This shaft joins a thruster's motor to its magnetic coupling, inside a dry housing. Positions are along the axis from the housing's datum, positive toward the motor:

- coupling ring: -21 to 3 mm, bore 8 mm with a flat 3.5 mm from the axis, bonded;
- ball bearing 6000 (10 x 26 x 8): 22 to 30 mm;
- motor rotor: 33 to 87 mm, bore 13 mm, bonded, fitted from the motor end;
- second 6000 bearing: 90 to 98 mm.

Both inner rings are pressed on. A spring loads the pair with 40 N. The motor gives 1.9 N m, 2.5 at peak, at 1,500 rpm in both directions. If the propeller jams, the coupling slips at 6 N m. The housing may be damp after service. We build 200 a year.

Everything on this shaft is fixed along its length, so the work lies in the steps. I turn it from 316 bar, from both ends, and passivate it; damp air won't rust it.

The largest step is a 15 mm collar from 30 to 33 mm. One face stops the rear bearing and the other stops the rotor. From there the rotor seat is 12.96 mm, leaving a thin bond gap in the 13 mm bore, and it drops to a 10 mm journal for the front bearing. The rotor therefore slides over that journal. Both journals are 10.004 mm for a light press.

The coupling end is 7.96 mm with a milled flat, so the ring is keyed as well as bonded. It is also the weakest section: 6 N m gives about 61 MPa of shear before allowing for the flat, and the motor's peak gives 25 MPa. Between coupling and bearing the shaft is 9.9 mm, so the rear bearing passes freely to its seat.

The model, in CadQuery:

```python
"""Motor shaft."""

import cadquery as cq

REAR_BEARING_Z = 22
STATOR_Z = (32, 88)
FRONT_BEARING_Z = 90
MAGNETS_Z = (-21, 3)

ROTOR_BORE = 13
SHAFT_FLAT = 3.5

(tip, step), rear, front = MAGNETS_Z, REAR_BEARING_Z, FRONT_BEARING_Z
journal = 10.004 / 2  # the middle of 10 k5, for bearings 6000
points = [(0, tip), (3.5, tip), (3.98, tip + 0.5), (3.98, step), (4.95, step), (4.95, rear - 1), (journal, rear), (journal, rear + 8), (7.5, rear + 8), (7.5, STATOR_Z[0] + 1),
          (ROTOR_BORE / 2 - 0.02, STATOR_Z[0] + 1), (ROTOR_BORE / 2 - 0.02, front - 0.5), (6, front), (journal, front), (journal, front + 7.5), (4.5, front + 8), (0, front + 8)]
shaft = cq.Workplane("XZ").polyline(points).close().revolve(360, (0, 0, 0), (0, 1, 0))
flat = (
    cq.Workplane("XY", origin=(0, SHAFT_FLAT - 0.02, step - 30))
    .box(10, 5, 30, centered=(True, False, False))
)

result = shaft.cut(flat)
```
